Close the sealed lower housing of a robot mower from above. Datum: rear axle, centreline, housing rim; x aft, z up.

- Rim: x -338 to 104, 240 wide (nose 168); sponge cord centred 2.75 outside, 1.2 proud. Screw bosses at x -348.5 (y ±60), -255, -160, -60 and 60 (±130.5), 114.5 (±86).
- Height drum at x -169: radius 52, top at z 71.5, with end stops 2.8 higher at radius 27 to 37; 22 mm hub rising through, in a 22 x 2.5 O-ring.
- Battery, 120 x 80 x 64, slides in from the tail to x 14, base at z 4.5. Its contact shoe mounts at x -1.5.
- Hatch: 3 mm pin at (125.25, -73); hook behind an edge at x 116, y 69.8.
- Console seats: (-213, ±43) and (-22, ±55), z 81.5; 16 mm hole for its lead at (-40, 0).
- Bump sensors: 38 x 16 boards hung inside on two screws 30 apart along x, at (-302, ±22, 0) and (60, 108, 30).
- Springs carrying the floating body, 11 mm inside: (-292, ±70, 8) and (86, ±100, 38). At the rear its 20 mm cups need stops after 8 mm, for 70 N.

Outdoors, splashed. 30,000 a year.

The cover has to seal, span the drum and hold a battery that comes in from behind. One moulding in PP-GF30 does this: it is stiff, takes up hardly any water and can be made with deep hollows.

The rim is a flat face that presses the cord. Its screws stand up to 172 mm apart, so each ear has two ribs up to the 3 mm deck. A hollow spine rises over the drum, with a collar round the hub. Only 0.4 mm would part the bosses of the console's rear screws from the spine's side walls, too thin for the mould's steel. A web 7 mm wide fills each gap, and leaves the steel beside it at least 2 mm thick.

The battery's tunnel is 116 wide at its mouth, which leaves 18 mm for fingers on each side of the pack. It widens by 0.55° a side toward the tail, so that one long core can draw out. Two thin skids carry the pack. At a constant width their sides would have no draft over 117 mm and would drag on that core, so each widens from 2 mm at the mouth to 4 mm at the inner end, about 0.5° a side. Their tops stay level for the pack, and the slope of the roof above frees the core from them.

Spigots of 11.3 mm grip the 11 mm springs. Beside the tunnel stand two hollow buttresses, cut to an 18 mm radius round the rear springs. A 20 mm cup therefore meets them after 8 mm.

CAD program (FreeCAD, mm):

```python
"""Cover. Here z counts from the ground, so the brief's datum, the housing's rim, lies at z = 134."""

import FreeCAD as App
import Part
from FreeCAD import Vector
from math import cos, radians, sin, tan

WALL, HULL_WALL = 2.5, 3  # walls in general; deck
FLOAT = 8
TUB_PLAN = [(-338, 84), (-302, 120), (104, 120)]
TUB_CORNER = 14
RIM_Z = 134
RIM_WIDTH = 7.5
RIM_SCREWS, EAR_R, EAR_ROOT = [(-348.5, 60), (-255, 130.5), (-160, 130.5), (-60, 130.5), (60, 130.5), (114.5, 86)], 6, 14
DECK_Z, COVER_TOP, SPINE_X, SPINE_HALF = 142, 211.5, (-230, -2), 63
BAY_X, BAY_HALF, BAY_Z, BAY_PLATE_X, BAY_PLATE_HALF, BAY_LIP = (-1.5, 121.2), 58, (136.5, 209), (116, 119.4), 69.8, 2
LEAD_HOLE = (-40, 0)
TERMINAL_SCREW = 33
TERMINAL_WINDOW = (30, 10)
BIG_PILOT, BIG_BOSS, SMALL_PILOT, SMALL_BOSS = 3.3, 8.4, 2.3, 6
POSTS = [(-292, 70, DECK_Z), (86, 100, 172)]
POST_SPIGOT = 11
POST_GRIP = 0.3
SOCKET_D = 16
CUP_WALL, BUTTRESS_PLAN = 2, [(103, 87), (106, 93), (106, 96), (81, 96)]  # the buttresses stop the shell's rear cups, so that it cannot turn into a tyre
BUMP_AT = [(-302, -22, DECK_Z), (-302, 22, DECK_Z), (60, 108, POSTS[1][2])]  # the sensor in the tail feels a blow that turns the shell about its nose
BUMP_DROP = 8  # of a sensor's board under the face that its magnet floats over
HALL_SCREW = 15
CUT_X = -169
DRUM_TOP = 205.5
DRUM_HUB_D = 22
WELL_Z = 218
PEDESTAL_Z = 226
CONSOLE_SCREWS = [(-213, 43), (-22, 55)]
PACK_Z = (138.5, 192, 202)
TERMINAL_Z = 197
HATCH_HINGE = (125.25, -73)
HATCH_LUG_Z = (146, 190)
LUG_H = 10
INNER_ROUND = 0.02  # in the sharp inner corners of an outline, where a draft opens into a cone


def both(places):
    """Each place and its twin on the other side of the mower."""
    return [(x, s * y, *rest) for x, y, *rest in places for s in ((-1, 1) if y else (1,))]


def corners(outline):
    """Each corner of an outline, its radius, and the directions of the edges before and after it."""
    points = [p for p, r in outline]
    ways = [(q - p).normalize() for p, q in zip(points, points[1:] + points[:1])]
    return [(p, r, ways[k - 1], ways[k]) for k, (p, r) in enumerate(outline)]


def polygon(points, r=0):
    """An outline: counterclockwise corners, each with its radius."""
    points = [Vector(x, y, 0) for x, y in points]
    if sum(p.cross(q).z for p, q in zip(points, points[1:] + points[:1])) < 0:
        points.reverse()
    return [(p, r if u.cross(v).z > 0 else max(r, INNER_ROUND)) for p, r, u, v in corners([(p, r) for p in points])]


def oblong(x0, x1, y0, y1, r=0):
    return polygon([(x0, y0), (x1, y0), (x1, y1), (x0, y1)], r)


def grown(outline, by):
    moved = []
    for p, r, u, v in corners(outline):
        out = Vector(u.y + v.y, -u.x - v.x, 0) * (by / (1 + u.dot(v)))
        moved.append((p + out, max(r + by if u.cross(v).z > 0 else r - by, 0)))
    return moved


def outline_wire(outline, z):
    arcs = []
    for p, r, u, v in corners(outline):
        p, half = p + Vector(0, 0, z), u.getAngle(v) / 2
        middle = p + (v - u).normalize() * (r / cos(half) - r)
        arcs.append((r, p - u * (r * tan(half)), middle, p + v * (r * tan(half))))
    edges = []
    for k, (r, start, middle, end) in enumerate(arcs):
        if r:
            edges.append(Part.Arc(start, middle, end).toShape())
        edges.append(Part.makeLine(end, arcs[(k + 1) % len(arcs)][1]))
    return Part.Wire(edges)


def drafted(outline, z0, z1, draft=1):
    """A prism that has this outline at z0 and narrows toward z1."""
    base = outline_wire(outline, z0)
    if not draft:
        return Part.Face(base).extrude(Vector(0, 0, z1 - z0))
    end = outline_wire(grown(outline, -abs(z1 - z0) * tan(radians(draft))), z1)
    return Part.makeLoft([base, end], True, True)


def slab(x0, x1, y0, y1, z0, z1):
    return Part.makeBox(abs(x1 - x0), abs(y1 - y0), abs(z1 - z0), Vector(min(x0, x1), min(y0, y1), min(z0, z1)))


def peg(x, y, z0, z1, d, draft=0.6, seam=0):
    """A round boss or hole that has the diameter d at z0 and narrows toward z1.
    Where it runs into a neighbour, the angle of its seam turns the seam in there."""
    height, base = abs(z1 - z0), Vector(x, y, min(z0, z1))
    if not draft:
        return Part.makeCylinder(d / 2, height, base)
    wide, narrow = d / 2, d / 2 - height * tan(radians(draft))
    low, high = (wide, narrow) if z1 > z0 else (narrow, wide)
    return Part.makeCone(low, high, height, base, Vector(0, 0, 1)).rotated(base, Vector(0, 0, 1), seam)


def rod(a, b, d):
    way = Vector(*b) - Vector(*a)
    return Part.makeCylinder(d / 2, way.Length, Vector(*a), way)


def across(points, y0, y1):
    """An (x, z) outline drawn out from y0 to y1."""
    points = [Vector(x, y0, z) for x, z in points]
    return Part.Face(Part.makePolygon(points + points[:1])).extrude(Vector(0, y1 - y0, 0))


ALONG_X = App.Placement(Vector(0, 0, 0), App.Rotation(Vector(1, 1, 1), 120)).toMatrix()  # an outline in (y, z), drawn out along x


def tub_plan(by=0):
    return grown(polygon([*TUB_PLAN, *((x, -y) for x, y in TUB_PLAN[::-1])], TUB_CORNER), by)


def terminal_holes(z, x0, x1):
    """The window for the tabs and the two screw holes in a sealed wall."""
    w, h = TERMINAL_WINDOW
    return [slab(x0, x1, -w / 2, w / 2, z - h / 2, z + h / 2), *(rod((x0, s * TERMINAL_SCREW, z), (x1, s * TERMINAL_SCREW, z), 3.2) for s in (-1, 1))]


def rim_ears():
    """The places of the rim's screws, with x toward the wall."""
    ears = []
    for x, y in both(RIM_SCREWS):
        angle = 0 if x < TUB_PLAN[0][0] else 180 if x > TUB_PLAN[-1][0] else -90 if y > 0 else 90
        ears.append(App.Placement(Vector(x, y, 0), App.Rotation(Vector(0, 0, 1), angle)).toMatrix())
    return ears


def ear_outline():
    """A broad ear that runs into the rim."""
    return polygon([(-EAR_R, -7.5), (4.5, -EAR_ROOT), (4.5, EAR_ROOT), (-EAR_R, 7.5)], 1)


def bay_mouth(by=0):
    return grown(oblong(-BAY_HALF, BAY_HALF, *BAY_Z, 4), by)


def bay_room():
    """The battery's tunnel, with room for a finger on each side of the pack. It widens toward the hatch."""
    return drafted(bay_mouth(), BAY_X[1], BAY_X[0], 0.55).transformed(ALONG_X)


def bay_holes():
    return terminal_holes(TERMINAL_Z, BAY_X[0] - 5, BAY_X[0] + 1)


def hinge_lug():
    """The outline of the hatch's two lugs, with their web to the face plate."""
    (x, y), face = HATCH_HINGE, BAY_PLATE_X[1]
    return polygon([(face - 2.5, y + 8), (face - 2.5, y + 3.6), (x - 1.4, y - 2.4), (x + 0.4, y + 1.5), (face + 1.4, y + 6), (face - 0.5, y + 8)])


def between_lugs():
    return slab(BAY_PLATE_X[1], 200, HATCH_HINGE[1] - 6, -BAY_HALF - 5, HATCH_LUG_Z[0] + LUG_H, HATCH_LUG_Z[1] - LUG_H)


def buttresses(wall):
    """The outside of the two stops beside the battery's tunnel, or with a wall their room.
    Each curves round its post's cup, one stroke away, and leaves room for the driver at the rim's last screw."""
    (x, y, z), sweep = POSTS[1], SOCKET_D + 2 * (CUP_WALL + FLOAT)
    # the wall swallows the short edge at x = 106, so in the room the slanted edge runs on to the last one
    plan = [BUTTRESS_PLAN[0], (107.5, 96), BUTTRESS_PLAN[-1]] if wall else BUTTRESS_PLAN
    plan = polygon([*((BUTTRESS_PLAN[k][0], BAY_HALF + 0.3) for k in (-1, 0)), *plan])
    right = drafted(grown(plan, -wall), RIM_Z, COVER_TOP - wall, 0.6).cut(peg(x, y, COVER_TOP, z - wall, sweep + 2 * wall))
    return [right, right.mirror(Vector(0, 0, 0), Vector(0, 1, 0))]


PIN_D = 3

top_in, deck_in, (front, mouth), (back, face) = COVER_TOP - WALL, DECK_Z - HULL_WALL, BAY_X, BAY_PLATE_X
rear_posts, (tail_x, tail_y, tail_z) = both(POSTS[1:]), BUMP_AT[-1]
plate, tower = oblong(back, face + 1, -BAY_PLATE_HALF, BAY_PLATE_HALF), oblong(tail_x - 23, tail_x + 23, tail_y - 28, tail_y + 11.8, 4)

cover = drafted(tub_plan(RIM_WIDTH), RIM_Z, RIM_Z + WALL).fuse(drafted(tub_plan(), RIM_Z, DECK_Z, 3))
rib_side = across([(-6, RIM_Z), (-6, RIM_Z + 3.5), (3, DECK_Z), (12, DECK_Z), (12, RIM_Z)], -9, 9)
ribs = [drafted(oblong(-5.5, 12, y - 1.1, y + 1.1), RIM_Z, DECK_Z).common(rib_side) for y in (-6, 6)]
cover = cover.fuse([solid.transformed(ear) for ear in rim_ears() for solid in (drafted(ear_outline(), RIM_Z, RIM_Z + WALL), *ribs)])
# spine over the cutter, and battery tunnel with its face plate, sealing lip and hinge lugs; the plate's edge stops the hatch's heel
cover = cover.fuse(drafted(oblong(*SPINE_X, -SPINE_HALF, SPINE_HALF, 12), RIM_Z, COVER_TOP, 0.7))
cover = cover.fuse(drafted(oblong(front - 20, face - 1, -BAY_HALF - 3, BAY_HALF + 3), RIM_Z, COVER_TOP, 0.6))
cover = cover.fuse([drafted(plate, RIM_Z, z, 0.55).common(slab(0, face, -99, 99, 0, 300)) for z in (COVER_TOP, RIM_Z - 7)])
cover = cover.fuse(drafted(bay_mouth(BAY_LIP), face, mouth, 0).transformed(ALONG_X))
cover = cover.fuse([peg(*HATCH_HINGE, *HATCH_LUG_Z, 7.2, 0.55, seam=135), drafted(hinge_lug(), *HATCH_LUG_Z, 0.55)])
# pedestals of the rear posts, the shell's stops, and the tower of the tail's bump sensor
cover = cover.fuse([*(peg(x, y, RIM_Z, z, 30, 4, seam=-90 if y > 0 else 90) for x, y, z in rear_posts), *buttresses(0), drafted(tower, RIM_Z, tail_z, 0.6)])
cover = cover.removeSplitter()
# the room inside
room = drafted(tub_plan(-HULL_WALL), RIM_Z, deck_in, 3).cut(drafted(oblong(front - 3.2, 200, -BAY_HALF - 2.8, BAY_HALF + 2.8), deck_in, RIM_Z - 1, 1))
spine = [drafted(oblong(x, SPINE_X[1] - WALL + 0.6, -half, half, r), RIM_Z, top_in, 0.7) for x, half, r in ((SPINE_X[0] + WALL, SPINE_HALF - WALL, 9.5), (front - 20, BAY_HALF + 0.5, 2))]
post_rooms = [peg(x, y, RIM_Z, z - WALL, 25, 4, seam=-90 if y > 0 else 90) for x, y, z in rear_posts]
cover = cover.cut([room, *spine, *post_rooms, *buttresses(WALL), drafted(grown(tower, -WALL), RIM_Z, tail_z - HULL_WALL, 0.6), bay_room(), between_lugs(), *bay_holes()])
cover = cover.removeSplitter()
# spigots for the posts, collar and end stop for the drum, bosses and ribs
cover = cover.fuse([peg(x, y, z - 1, z + 7, POST_SPIGOT + POST_GRIP, 0.55) for x, y, z in both(POSTS)])
cover = cover.fuse([peg(CUT_X, 0, COVER_TOP, PEDESTAL_Z - WALL, 30.4), peg(CUT_X, 0, COVER_TOP, DRUM_TOP + 0.4, 28)])
cover = cover.fuse(drafted(polygon([(CUT_X + r * cos(radians(a)), r * sin(radians(a))) for r, a in ((26, 176), (38, 176), (38, 184), (26, 184))]), top_in + 1, DRUM_TOP + 0.4, 0.6))
cover = cover.fuse([peg(x, y, COVER_TOP - 1, z, BIG_BOSS, seam=90 if y > 0 else -90) for x, y in both(CONSOLE_SCREWS) for z in (WELL_Z - WALL, COVER_TOP - 9)])
# webs that join the rear bosses to the spine's sides, where the mould's steel would be too thin
cover = cover.fuse([drafted(oblong(x - 3.5, x + 3.5, s * y, s * (SPINE_HALF - 2)), COVER_TOP - 1, COVER_TOP - 9, 0.6) for x, y in CONSOLE_SCREWS[1:] for s in (-1, 1)])
cover = cover.fuse([peg(x + s * HALL_SCREW, y, z - 1, z - BUMP_DROP, SMALL_BOSS + 0.2) for x, y, z in BUMP_AT for s in (-1, 1)])
cover = cover.fuse([drafted(oblong(-290, tail_x - 24, y - 1, y + 1), deck_in + 1, RIM_Z + 0.5) for y in (-92, 92)])
skid = [(front, BAY_Z[0] - 1), (back, BAY_Z[0] - 1), (back, BAY_Z[0]), (back - 6, PACK_Z[0]), (front, PACK_Z[0])]
# the pack rests on these; they narrow toward the mouth, so that the core draws out
cover = cover.fuse([across(skid, y - 3, y + 3).common(drafted(polygon([(front, y - 2), (back, y - 1), (back, y + 1), (front, y + 2)]), BAY_Z[0] - 2, PACK_Z[0] + 1, 0)) for y in (-25, 25)])
cover = cover.removeSplitter()
holes = [peg(x, y, RIM_Z, RIM_Z + 4, 4.5, 0) for x, y in both(RIM_SCREWS)]
holes += [peg(x, y, z - HULL_WALL - 1, z + 5, 6.6, 1) for x, y, z in both(POSTS)]
holes += [peg(CUT_X, 0, DRUM_TOP, PEDESTAL_Z, DRUM_HUB_D + 0.6, 0), peg(CUT_X, 0, PEDESTAL_Z, PEDESTAL_Z - WALL - 3.2, DRUM_HUB_D + 4, 0), peg(*LEAD_HOLE, top_in - 1, COVER_TOP + 1, 16, 0)]
holes += [peg(x, y, WELL_Z, COVER_TOP - 7.3, BIG_PILOT, 0) for x, y in both(CONSOLE_SCREWS)]
holes += [peg(x + s * HALL_SCREW, y, z - BUMP_DROP, z - 1, SMALL_PILOT, 0) for x, y, z in BUMP_AT for s in (-1, 1)]
holes += [peg(*HATCH_HINGE, *HATCH_LUG_Z, PIN_D + 0.1, 0)]
cover = cover.cut(holes)

result = cover.removeSplitter()
Part.show(result)
```
